A robot thumb swings across the palm on this piece, which also carries the thumb's first bending joint. z is the swing axis, with 0 at the height of the bending pin; mm.

- Swing: 165° (from the place drawn, 5° toward the wall and 160° away from it) on a 3 mm pin between ears at z = -11 and 15.4, in bushes 3 x 4.5 x 3. The lower ear has a radius of 5.4. A wall stands at y = 10 behind the hinge, and ends short of x = -18.
- Two 0.9 mm cords swing it, at radius 9 and z = 11. They end in eyes on a 3 x 8 pin. Stall: 1.8 N m.
- Bending pin: 3 mm, along x, through x = -16. The link's hub fills x = -18.5 to -10.1, radius 7.8.
- Its two tendons (289 N at stall) run at x = -11.6, radius 7.2; their sheaths end here in 3.4 mm caps.
- Two coupling cords are fixed here, at x = -20.4, radius 6.
- The straight thumb leans back 45° and must stop 21° further.

Hinge, cord drum, fork and sheath seats meet within a few centimetres, on two axes at right angles. Laser-sintered PA12 makes them one piece. Bush seats, eyes and pin holes are then reamed.

The hinge is a tube 12 mm thick and 25.6 long, 0.4 short of each ear. A bush in each end puts their middles 22.6 mm apart, to resist the thumb's leverage. The swing drum is a flange on this tube, 4.4 mm thick, with a slotted boss for the cords' pin. Its rim, at 9.6, clears the wall.

The fork stands beside the tube and is cut away where it passes the lower ear. Its eyes are 2.7 mm thick, and the outer one carries the coupling cords' drum on its inner face. The sheaths' seats lie 10.5 mm below the bending pin and point along the drum's tangents, so the tendons leave them without a kink. A horn behind one eye stops the link.

CAD program (CadQuery, mm):

```python
"""Thumb swivel."""

import math
import cadquery as cq

SIDES = (-1, 1)
GAP = 0.4  # between printed faces that move
OVERRUN = 1  # degrees from the end of a driven range to its stop
PLAY = 0.2  # between printed faces that sit together
TIGHT = 0.04  # finished seats of pins and bearings are this much under what is pressed into them; they are printed with stock, and reamed
RUN_OUT = 0.5
LEAD_IN = 0.3
PIN_D = 3
FINGER_BUSH = (3, 4.5, 3)
CORD_D = 0.9  # tendons and coupling cords: pre-stretched polyethylene braid, 1300 N
SOCKET_D, SOCKET_DEPTH, EYE_D = 3.6, 5, 1.3  # seat of a sheath's cap, and hole for a bare cord, which runs straight through it
ANCHOR_L, ANCHOR_W, ANCHOR_RISE, KNOT_D = 3.6, 3, 1.4, 2.4  # a coupling cord passes through a lug in its groove, with a knot on either side
GROOVE_W, LIP = 1.4, 0.6  # a drum's groove, and its rim over the middle of the cord
KNOT_ON_FIXED = 135
GUIDE_PIN = 8  # length of the polished pins that hold or turn a bare cord
ANCHOR_BOSS_R, ANCHOR_SLOT, ANCHOR_ROOM = 3.3, 2.4, 2.6  # each tendon ends in an eye of its own on such a pin: the two cheeks that bear it, and the width and radius of the room between them
ANCHOR_SPAN = 30  # degrees from that pin to where a tendon lies in its groove, at least
OPPOSE_ANCHOR = (-45, 8.3, 0, 4)
FINGER_HALF = 9
FORK_HALF = 6.3
HUB_IN = 2.5
LANE = 4.4
BIG_R = 7.2
SMALL_R = 6
BIG_RIM = BIG_R + LIP
TENDON_SEAT, TENDON_SLANT = 10.5, 16.4  # a sheath ends this far below its drum's axis, and points along the drum's tangent
THUMB_HORN = (12, 12)
THRUST_D, THRUST_H = 6.5, 0.25  # a land on each eye of a fork, which guides the hub and shuts in its bush
THUMB_OPEN = 45
THUMB_RANGE = (-20, 120)
OPPOSE_OFFSET = 16
OPPOSE_R = 9
OPPOSE_GROOVE = 11
EARS = ((-15.4, -11), (15.4, 19.8))
SWIVEL_R = 6
SWIVEL_Z = EARS[0][1] + GAP, EARS[1][0] - GAP
OPPOSE_DRUM_T = 4.4
THUMB_BAR = 5
X, Y, Z = cq.Vector(1, 0, 0), cq.Vector(0, 1, 0), cq.Vector(0, 0, 1)


def sin(degrees):
    return math.sin(math.radians(degrees))


def cos(degrees):
    return math.cos(math.radians(degrees))


def ray(r, degrees):
    """A point at this angle from the upright."""
    return r * sin(degrees), r * cos(degrees)


def side_view(corners, x0, x1):
    """An outline in y and z, extruded from x0 to x1."""
    return cq.Workplane("YZ", origin=(x0, 0, 0)).polyline(corners).close().extrude(x1 - x0)


def both_sides(half):
    return [*half, *[(-u, v) for u, v in reversed(half)]]


def block(x0, x1, y0, y1, z0, z1):
    return (
        cq.Workplane()
        .box(abs(x1 - x0), abs(y1 - y0), abs(z1 - z0))
        .translate(((x0 + x1) / 2, (y0 + y1) / 2, (z0 + z1) / 2))
    )


def boss(d, at, way, length):
    return cq.Workplane(cq.Plane(at, normal=way)).circle(d / 2).extrude(length)


def seat(d, at, way, depth):
    """A bore with a lead-in at its mouth."""
    profile = [(0, 0), (d / 2 + LEAD_IN, 0), (d / 2, LEAD_IN), (d / 2, depth), (0, depth)]
    tool = cq.Workplane("XZ").polyline(profile).close().revolve(360, (0, 0), (0, 1))
    return cq.Workplane(obj=tool.val().moved(cq.Plane(at, normal=way).location))


def bearing_seat(body, size, at, way, relief):
    """A reamed seat for a bush or a ball bearing, with a shoulder that touches the outer ring only."""
    return (
        body.cut(seat(size[1] - TIGHT, at, way, size[2]))
        .cut(boss(size[1] + PLAY, cq.Vector(at) + way * size[2], -way, RUN_OUT))
        .cut(boss(max(size[1] - 1.6, size[0] + 2 * LEAD_IN), at, way, size[2] + relief))
    )


def groove(plane, at, r):
    """A cord's groove round a drum."""
    return (
        cq.Workplane(plane, origin=at)
        .circle(r + LIP + 0.2)
        .circle(r - CORD_D / 2)
        .extrude(GROOVE_W / 2, both=True)
    )


def knot_lug(body, x, r, knot):
    """The lug in a drum's groove at which a coupling cord is knotted."""
    def turned(tool):
        return tool.rotate((0, 0, 0), (1, 0, 0), -knot)

    lug = cq.Workplane().box(ANCHOR_W, ANCHOR_L, 2 * ANCHOR_RISE).translate((x, 0, r))
    body = body.union(turned(lug))
    body = body.cut(turned(boss(EYE_D, (x, -ANCHOR_L / 2, r), Y, ANCHOR_L)))
    for s in SIDES:
        body = body.cut(turned(boss(KNOT_D, (x, s * ANCHOR_L / 2, r), Y * s, KNOT_D)))
    return body


def tendon_groove(body, z, r, anchor, start):
    """The groove of two tendons, and the slotted boss for their pin; from each side a way leads out of the groove into the slot."""
    angle, reach, slot, end = anchor
    half = ANCHOR_BOSS_R

    def turned(tool):
        return tool.rotate((0, 0, 0), (0, 0, 1), -angle)

    body = body.cut(groove("XY", (0, 0, z), r))
    cheeks = (
        cq.Sketch()
        .push([(0, (r - half + reach) / 2)])
        .rect(2 * half, reach - r + half)
        .reset()
        .push([(0, reach)])
        .circle(half)
        .reset()
    )
    body = body.union(turned(cq.Workplane(origin=(0, 0, z + start)).placeSketch(cheeks).extrude(end - start)))
    room = block(
        -1.5 * half, 1.5 * half,
        reach - ANCHOR_ROOM, reach + half + PLAY,
        z + slot - ANCHOR_SLOT / 2, z + slot + ANCHOR_SLOT / 2,
    ).edges("|Z").fillet(half / 2)
    body = body.cut(turned(room))
    pin = cq.Vector(*ray(reach, angle), z)
    for s in SIDES:
        leaves = cq.Vector(*ray(r, angle + s * ANCHOR_SPAN), z)
        along, length = (leaves - pin).normalized(), (leaves - pin).Length
        out = Z.cross(along) * s
        corners = [
            (u, -s * (middle + t * width / 2))
            for u, middle, width, t in (
                (0, slot, ANCHOR_SLOT, -1),
                (length, 0, GROOVE_W, -1),
                (length, 0, GROOVE_W, 1),
                (0, slot, ANCHOR_SLOT, 1),
            )
        ]
        way = cq.Plane(pin - out * (CORD_D / 2), xDir=along, normal=out)
        body = body.cut(cq.Workplane(way).polyline(corners).close().extrude(half + CORD_D))
    return body.cut(turned(seat(PIN_D - TIGHT, (0, reach, z + end), -Z, end - start)))


def cheek(body, side, rim, drum=None, knot=KNOT_ON_FIXED):
    """One eye of a fork, with the pin's hole; a drum on its inner face anchors the next link's coupling cords."""
    inner = HUB_IN + GAP if drum else FORK_HALF
    body = body.union(boss(2 * rim, (side * FORK_HALF, 0, 0), X * side, FINGER_HALF - FORK_HALF))
    if drum:
        body = body.union(boss(2 * (drum + LIP), (side * inner, 0, 0), X * side, FORK_HALF - inner))
        body = body.cut(groove("YZ", (side * LANE, 0, 0), drum))
        body = knot_lug(body, side * LANE, drum, knot)
    body = body.union(boss(THRUST_D, (side * inner, 0, 0), X * -side, THRUST_H))
    return body.cut(seat(PIN_D - TIGHT, (side * FINGER_HALF, 0, 0), X * -side, FINGER_HALF - inner + THRUST_H))


def tendon_line(side):
    """Where a tendon's sheath is seated below the drum, and the way that its cord runs from there."""
    y = (BIG_R - TENDON_SEAT * sin(TENDON_SLANT)) / cos(TENDON_SLANT)
    return cq.Vector(LANE, side * y, -TENDON_SEAT), cq.Vector(0, side * sin(TENDON_SLANT), cos(TENDON_SLANT))


def tendon_sockets(body):
    for s in SIDES:
        floor, up = tendon_line(s)
        mouth = floor - up * SOCKET_DEPTH
        body = (
            body.cut(seat(SOCKET_D, mouth, up, SOCKET_DEPTH))
            .cut(boss(SOCKET_D + 2 * LEAD_IN, mouth, -up, 1.5))
            .cut(boss(EYE_D, floor, up, SOCKET_DEPTH - 1))
        )
    return body


def thumb_horn():
    """The stop behind the straight thumb."""
    (reach, back), turn = THUMB_HORN, OVERRUN - THUMB_RANGE[0]
    face = [
        (THUMB_BAR * cos(turn) + v * sin(turn), v * cos(turn) - THUMB_BAR * sin(turn))
        for v in (BIG_R - 2, reach)
    ]
    corners = [*face, (back, face[1][1] - 1), (back, 1), (BIG_R - 2, -BIG_R + 2)]
    return (
        side_view(corners, -FINGER_HALF, -FORK_HALF)
        .edges("|X")
        .edges(cq.selectors.NearestToPointSelector((-(FINGER_HALF + FORK_HALF) / 2, back, 1)))
        .fillet(3)
    )


def thumb_fork():
    """The fork of the thumb's base joint, about its pin."""
    top, low = -BIG_RIM - GAP, EARS[0][0] - GAP
    fork = block(-FINGER_HALF, OPPOSE_OFFSET - 1, -4.6, SWIVEL_R - 1, low, top)
    fork = fork.union(side_view(both_sides([(4.6, top), (7.4, top - 1.8), (5.9, low)]), LANE - 3, LANE + 3))  # round the sheaths' seats
    fork = fork.union(block(FINGER_HALF, OPPOSE_OFFSET - 1, -3.8, 3.8, top, 3))
    for s in SIDES:
        fork = fork.union(block(s * FORK_HALF, s * FINGER_HALF, -3.8, SWIVEL_R - 1, top, 0))
    fork = cheek(fork, -1, BIG_RIM, SMALL_R, knot=KNOT_ON_FIXED + THUMB_OPEN)
    fork = cheek(fork, 1, BIG_RIM)
    fork = fork.union(thumb_horn().rotate((0, 0, 0), (1, 0, 0), -THUMB_OPEN))
    return tendon_sockets(fork)


low, high = SWIVEL_Z
swivel = (
    thumb_fork()
    .translate((-OPPOSE_OFFSET, 0, 0))
    .cut(block(-SWIVEL_R, 20, -10, 10, -20, low))  # passes the lower ear
    .union(boss(2 * SWIVEL_R, (0, 0, low), Z, high - low))
    .union(boss(2 * (OPPOSE_R + LIP), (0, 0, OPPOSE_GROOVE - OPPOSE_DRUM_T / 2), Z, OPPOSE_DRUM_T))
)
swivel = tendon_groove(swivel, OPPOSE_GROOVE, OPPOSE_R, OPPOSE_ANCHOR, OPPOSE_ANCHOR[3] - GUIDE_PIN)
swivel = swivel.cut(boss(PIN_D - TIGHT, (-OPPOSE_OFFSET - FINGER_HALF - 1.5, 0, 0), X, 2 * FINGER_HALF + 3))
for z, way in zip(SWIVEL_Z, (Z, -Z)):
    swivel = bearing_seat(swivel, FINGER_BUSH, (0, 0, z), way, (high - low) / 2)

result = swivel
```
